Warm air from a drone's electronics, chiefly a 1.5 W video module, has to leave through an opening in the left of its roof. Design the piece that fills this opening, lets the air out and hides the inside from view.

Take the datum under the body's middle, x right, y ahead, z up, in mm. The opening's corners are (−17.3, −40.3), (−16.1, −70.3), (−25.5, −66.6) and (−25.6, −47.2), with radii of 1.7, 1.8, 1.8 and 3. A wall about 1.2 mm thick hangs from the roof round it and ends in a flat face at z 55. The roof's surface lies at about z 61 along the inner side and falls outward to about 58. Nothing may stand proud of it. The roof is ABS. Dry outdoor use, no load but fingers. One per aircraft, 100,000 a year.

The hanging wall's flat end is the natural seat, so the piece is a tray whose 1.1 mm flange reaches 1.1 mm past the opening all round and is welded to that face from inside. ABS matches the roof, which a weld needs.

Two slats stand on the tray, set at 46° across the opening. They are about 1 mm thick and up to 5 mm tall, with a sloping buttress at the foot. Where the roof falls outward, their tops are trimmed just below its surface, so nothing stands proud.

Air leaves by a 1.1 mm slot close behind each slat and a third at the rear. The slats rise in front of the slots and screen them from ahead. They stand upright and the slots go straight through, so the mould needs only two halves.

The model, in build123d:

```python
"""Left louvre."""

import math
from functools import cache
from build123d import *

SEAM_Z = 52
RIM = [(27.5, 73, 9), (36.3, 64, 9), (37, 35, 25), (27.2, 8, 22), (26.8, -39.2, 7), (40.8, -52.3, 5), (40.8, -68.3, 6), (15, -78.3, 15)]
ROOF = [  # y, crown, spine edge (x, height), ridge (x, height), flank's middle, flank's edge, edge rounding
    (-78.3, 8.8, 14, 8.6, 15.2, 8.4, 8.2, 8.0, 5.5),
    (-75, 9.0, 14.2, 8.6, 15.4, 8.3, 7.3, 6.4, 5.5),
    (-66, 9.5, 14.5, 9.0, 15.7, 8.7, 5.7, 4.6, 4.2),
    (-54, 10.1, 15, 9.5, 16.2, 9.2, 5.9, 4.6, 3.6),
    (-38, 10.7, 15.5, 10.0, 16.7, 9.7, 7.7, 5.4, 3.4),
    (-5, 11.0, 16.2, 10.3, 17.5, 10.0, 8.2, 5.8, 3.4),
    (5, 10.7, 16.3, 10.2, 18.5, 10.1, 8.3, 6.0, 3.8),
    (17, 10.2, 16, 9.9, 22.2, 10.8, 8.7, 6.2, 4.6),
    (28, 9.7, 15.2, 9.5, 25.4, 11.3, 9.3, 6.6, 6),
    (42, 8.9, 13.8, 8.8, 27, 11.3, 10.2, 8.4, 7.5),
    (62, 7.4, 12, 7.4, 27.6, 10.2, 9.4, 8.2, 7.5),
    (68, 6.9, 12, 6.9, 26, 9.2, 8.9, 8.2, 6.5),
    (73, 6.5, 12, 6.5, 24, 7.6, 7.9, 8.0, 6),
]
VENT = [(17.3, -40.3, 1.7), (16.1, -70.3, 1.8), (25.5, -66.6, 1.8), (25.6, -47.2, 3)]
VENT_Z, LOUVRE_T, SLAT_YS, SLAT_ANGLE = 55, 1.1, (-51.8, -60.8), -46  # the louvre's flange, its slats


def whole(half):
    """An outline from its right half."""
    return [*half, *[(-x, y, r) for x, y, r in half[::-1]]]


def turns(corners):
    """Anticlockwise round an outline: each corner, the directions into and out of it, its turn and its radius."""
    if sum(a[0] * b[1] - b[0] * a[1] for a, b in zip(corners, corners[1:] + corners[:1])) < 0:
        corners = corners[::-1]
    points = [Vector(x, y) for x, y, _ in corners]
    for k, point in enumerate(points):
        into, out = (point - points[k - 1]).normalized(), (points[(k + 1) % len(points)] - point).normalized()
        yield point, into, out, math.atan2(into.cross(out).Z, into.dot(out)), corners[k][2]


def outline(corners, inset=0):
    """The face inside an outline of straights and arcs, drawn in by inset."""
    bends = []
    for point, into, out, turn, radius in turns(corners):
        inward = Vector(-(into + out).Y, (into + out).X).normalized()
        point += inward * (inset / math.cos(turn / 2))
        radius = radius and max(radius - math.copysign(1, turn) * inset, 0.3)
        reach = radius * abs(math.tan(turn / 2))
        bends.append((point - into * reach, into, point + out * reach, radius))
    edges = []
    for (_, _, last, _), (start, way, end, radius) in zip(bends[-1:] + bends, bends):
        edges.append(Edge.make_line(last, start))
        if radius:
            edges.append(Edge.make_tangent_arc(start, way, end))
    return Face(Wire(edges))


def oblong(x, y, width, length, radius=0):
    """The corners of a rectangle about x, y."""
    return [(x + i * width / 2, y + j * length / 2, radius) for i, j in ((-1, -1), (1, -1), (1, 1), (-1, 1))]


def prism(corners, z0, z1, draft=0.7, inset=0):
    """An outline drawn from z0 to z1, narrowing by its draft."""
    face, way = corners if isinstance(corners, Face) else outline(corners, inset), Vector(0, 0, abs(z1 - z0))
    solid = Solid.extrude_taper(face, way, draft) if draft else Solid.extrude(face, way)
    return Pos(0, 0, z0) * (solid if z1 > z0 else solid.mirror(Plane.XY))


def common(first, second):
    """What lies in both solids."""
    return Compound([solid for solid in (first & second).solids()])


def blend(rows, at):
    """A row between the given ones, on smooth curves that never overshoot them."""
    k = min(max(sum(row[0] <= at for row in rows) - 1, 0), len(rows) - 2)
    step = rows[k + 1][0] - rows[k][0]
    t, values = (at - rows[k][0]) / step, []
    for i in range(1, len(rows[0])):
        rates = [(b[i] - a[i]) / (b[0] - a[0]) for a, b in zip(rows, rows[1:])]
        slopes = [rates[0], *(2 * p * q / (p + q) if p * q > 0 else 0 for p, q in zip(rates, rates[1:])), rates[-1]]
        values.append((1 + 2 * t) * (1 - t) ** 2 * rows[k][i] + t * t * (3 - 2 * t) * rows[k + 1][i] + step * t * (1 - t) * ((1 - t) * slopes[k] - t * slopes[k + 1]))
    return values


@cache
def canopy(inset=0):
    """The solid under the top shell's skin, or under a face inset from it: the roof of ROOF, rounded down to RIM all round.
    It is a quilt of tangent patches in five strips: the spine, and a scoop and a flank on each side."""
    rim, base = outline(whole(RIM), inset - 0.1).outer_wire(), SEAM_Z - 1

    def height(x, y, roof, rounding):
        left = 1 - min(max(rim.distance_to((x, y, 0)) - 0.001, 0) / (rounding - inset), 1)
        return base + (roof + 1 - 1.18 * inset) * math.sqrt(1 - left * left)

    def section(point):
        w, y, _ = point
        crown, spine_x, spine, ridge_x, ridge, middle, outer, rounding = blend(ROOF, y)
        spine_x, ridge_x = min(spine_x, 0.74 * w), min(ridge_x, 0.84 * w)
        flank = [(ridge_x + (w - ridge_x) * t, ridge * (1 - t) * (1 - 2 * t) + 4 * middle * t * (1 - t) + outer * t * (2 * t - 1))
                 for t in (1, 0.992, 0.965, 0.915, 0.84, 0.74, 0.61, 0.46, 0.3, 0.15, 0)]
        roof = [*flank, (ridge_x - 0.6 * (ridge_x - spine_x), spine + 0.25 * (ridge - spine)), (spine_x, spine), (0, 2 * crown - spine)]
        half = [Vector(x, y, height(x, y, z, rounding)) for x, z in roof]
        return half + [Vector(-p.X, p.Y, p.Z) for p in half[-2::-1]]

    stations = []  # along the rim from tail to nose
    for edge in sorted((e for e in rim.edges() if e.center().X > 1), key=lambda e: e.center().Y):
        spans, forward = math.ceil(edge.length / (5 if edge.geom_type == GeomType.CIRCLE else 9)), (edge @ 0).Y < (edge @ 1).Y
        stations += [(edge @ (k / spans if forward else 1 - k / spans), edge.length / spans) for k in range(spans)]
    stations.append((edge @ (1 if forward else 0), 0))
    rows, steps = [section(point) for point, _ in stations], [step for _, step in stations[:-1]]
    rates = [[(q - p) / step for p, q in zip(a, b)] for a, b, step in zip(rows, rows[1:], steps)]
    slopes = [rates[0], *([(p * h + q * g) / (g + h) for p, q in zip(a, b)] for a, b, g, h in zip(rates, rates[1:], steps, steps[1:])), rates[-1]]
    patches = []
    for k, step in enumerate(steps):
        net = [rows[k], [p + s * step / 3 for p, s in zip(rows[k], slopes[k])], [p - s * step / 3 for p, s in zip(rows[k + 1], slopes[k + 1])], rows[k + 1]]
        patches += [Face.make_bezier_surface([row[a:b + 1] for row in net]) for a, b in ((0, 10), (10, 12), (12, 14), (14, 16), (16, 26))]
    floor = Face(Wire([e for patch in patches for e in patch.edges() if max((e @ t).Z for t in (0, 0.5, 1)) < base + 1e-3]))
    return Solid(Shell([*patches, floor])).fix().split(Plane.XY.offset(SEAM_Z))


@cache
def make_right_louvre():
    """A sunk black tray with two raised slats; air leaves by the slot behind each."""
    middle = (VENT[0][0] + VENT[2][0]) / 2
    with BuildPart() as slats:
        for y in SLAT_YS:
            with BuildSketch(Plane((middle, y, VENT_Z), x_dir=Vector(0, 1, 0).rotate(Axis.Z, SLAT_ANGLE), z_dir=Vector(1, 0, 0).rotate(Axis.Z, SLAT_ANGLE))):
                Polygon((-0.65, -0.5), (2.8, -0.5), (2.8, 0.1), (0.6, 2.6), (0.5, 5), (-0.5, 5), align=None)
            extrude(amount=10, both=True)
        add(prism(VENT, VENT_Z - 1, VENT_Z + 6, 0.7, 0.15), mode=Mode.INTERSECT)
        add(canopy(0.4), mode=Mode.INTERSECT)
    with BuildPart() as louvre:
        add(prism(VENT, VENT_Z, VENT_Z - LOUVRE_T, 0, -1.1))  # flange
        add(slats.part)
        for y in (*SLAT_YS, SLAT_YS[1] - 6.5):
            gap = Pos(middle, y) * Rot(Z=SLAT_ANGLE) * prism(oblong(0, -1.25, 24, 1.1), VENT_Z - 2, VENT_Z + 1, 0)
            add(common(gap, prism(VENT, VENT_Z - 2, VENT_Z + 1, 0, 0.6)), mode=Mode.SUBTRACT)
    return louvre.part


result = make_right_louvre().mirror(Plane.YZ)
```
